A laser cutter's cabinet has a 1.5 mm sheet floor on which the screws of a lifting table stand. A stiffener is needed beneath it on each side.

- It is welded flat against the floor's underside, parallel to the cabinet's sides.
- Distances from the cabinet's front face: stiffener from 1.5 to 1068.5 mm, with a 1.5 mm plate welded over each end.
- The floor is held by cross members at 105 and 965 mm.
- Lift screws stand at 170 and 620 mm, 40 mm to one side of the stiffener's centreline.
- Worst load on one side: 285 N, with the stock's whole weight over it.
- Sag under 1 mm.
- Powder-coated after welding, so hot gas must escape.
- Needed: 400 a year.

Taking the full 285 N at the middle of the 860 mm span is harsher than the real loading, and gives a bending moment of 61 N m. A 50 x 25 x 1.5 mm S235 tube, laid flat, then sees about 34 MPa and sags about 0.8 mm, so even the floor's help is not needed.

The wide side lies against the floor. It gives two long weld lines 50 mm apart and brings the tube's edge to within 15 mm of the screw's axis.

The tube is stock section, sawn square to 1067 mm, so that the end plates bring it to the full 1070 mm. With both ends closed, air trapped inside would blow through the last weld and swell in the paint oven. One 6 mm vent, drilled in the underside at mid length, lets it out where nobody sees it.

The model, in CadQuery:

```python
"""Belly tube.

Drawn about its axis from the rear end, 1068.5 mm behind the cabinet's front face; z points to the front, and y up.
"""

import cadquery as cq

DEPTH = 1070
WALL = 1.5
BACK = DEPTH - WALL
BELLY_TUBE = (50, 25)


def box_tube(size, wall, length):
    outer = cq.Workplane("XY").rect(*size).extrude(length).edges("|Z").fillet(2 * wall)
    inner = (
        cq.Workplane("XY")
        .rect(size[0] - 2 * wall, size[1] - 2 * wall)
        .extrude(length)
        .edges("|Z")
        .fillet(wall)
    )
    return outer.cut(inner)


size = BELLY_TUBE
wall = WALL
length = BACK - WALL

vent = cq.Workplane("XZ", origin=(0, 0, length / 2)).circle(6 / 2).extrude(size[1] / 2)  # vent for welding

result = box_tube(size, wall, length).cut(vent)
```
